A field robot's cover is made of 3 mm acrylic sheets. At each end of both roof edges, a connector inside the cover ties roof, sloping shoulder and end panel together.

- The shoulder falls at 53 degrees from the level roof. The datum is the line where their inner faces meet, at the end panel's inner face.
- Roof and shoulder each have one M3 screw, 12 mm from that line and 11 mm from the end panel.
- The end panel has two M3 screws, each 12 mm along from the line and 9.5 mm inside one of those sheets.
- Sealant is pressed into the joint between roof and shoulder.
- A stiffening rib under the roof starts 19 mm from the end panel.
- The 2.6 kg cover may be lifted by any corner.
- Sun, heat and dew; the screws are undone for repairs.
- Eight a year.

The connector needs three bearing faces at an odd angle and four threads in a small space. Printing makes that without tooling, and ASA stands sun and heat.

Two faces, 22 mm long from the corner line, follow roof and shoulder; the flat end bears on the end panel. The block is 18 mm long, 1 mm short of the rib. Its nose is rounded to 11 mm, which leaves space for sealant that squeezes through.

Brass inserts give M3 threads that survive repeated opening. Their holes are 4 mm wide and 6.5 mm deep. Those from the end lie 9.5 mm behind the skins. The block is 16 mm thick, which leaves 4.5 mm of plastic behind them.

It is printed standing on its inner end, so the angled faces rise as plain walls without support.

The model, in build123d:

```python
"""Roof block. The origin is on the corner line, at the end panel's inner face. z points along the cover, away from that panel,
so the inner end is on top here; y points into the cover and halves the angle between roof and shoulder."""

from math import atan2, cos, degrees, radians
from build123d import *

SIDES = (-1, 1)
INSERT_D, INSERT_HOLE = 4, 6.5  # seat of an M3 heat-set insert
PANEL_R = 10
COVER_W = 300
ROOF_W = 172
SHOULDER_Z = 342
ROOF_Z = 428
SLOPE = degrees(atan2(ROOF_Z - SHOULDER_Z, (COVER_W - ROOF_W) / 2))
CORNER_LEG, CORNER_T, CORNER_L = 22, 16, 18  # printed blocks that tie the skins together
SCREW_ALONG = 12
SCREW_DEEP = 9.5
SCREW_IN = 11
X, Y, Z = Vector(1, 0, 0), Vector(0, 1, 0), Vector(0, 0, 1)
DOWN = (Align.CENTER, Align.CENTER, Align.MAX)
CUT = Mode.SUBTRACT


def at(origin, z=Z, x=None):
    """A place with its z axis along z and its x axis along x."""
    return Location(Plane(origin=origin, x_dir=x or (Y if abs(z.X) > 0.9 else X), z_dir=z))


ROOF_TURN, SHOULDER_TURN = SLOPE, 90 - SLOPE


def corner_faces(turn):
    """The two faces of a corner block that bear on the skins, at their screws, z outward."""
    return [Rot(0, 0, s * turn / 2) * at((s * SCREW_ALONG, 0, SCREW_IN), -Y, X) for s in SIDES]


def corner_inserts(turn):
    return corner_faces(turn) + [face * Pos(0, -SCREW_IN, -SCREW_DEEP) * Rot(90, 0, 0) for face in corner_faces(turn)]


FOOT_INSERTS = [at((0, 0, SCREW_IN), -Y, X), at((0, SCREW_DEEP, 0), -Z, X)]
BLOCK_INSERTS = {"Roof block": corner_inserts(ROOF_TURN), "Shoulder block": corner_inserts(SHOULDER_TURN), "Foot block": FOOT_INSERTS}


def holes(places, d, depth):
    with Locations(*places):
        Cylinder(d / 2, depth, align=DOWN, mode=CUT)


def corner_outline(turn):
    tips = [Vector(CORNER_LEG, y).rotate(Axis.Z, turn / 2) for y in (0, CORNER_T)]
    with BuildSketch() as outline:
        Polygon((0, 0), *tips, (0, CORNER_T / cos(radians(turn / 2))), *[(-p.X, p.Y) for p in tips[::-1]], align=None)
        fillet(outline.vertices().sort_by(Axis.Y)[0], PANEL_R + 1)
    return outline.sketch


with BuildPart() as corner:
    extrude(corner_outline(ROOF_TURN), CORNER_L)
    holes(BLOCK_INSERTS["Roof block"], INSERT_D, INSERT_HOLE)

result = corner.part
```
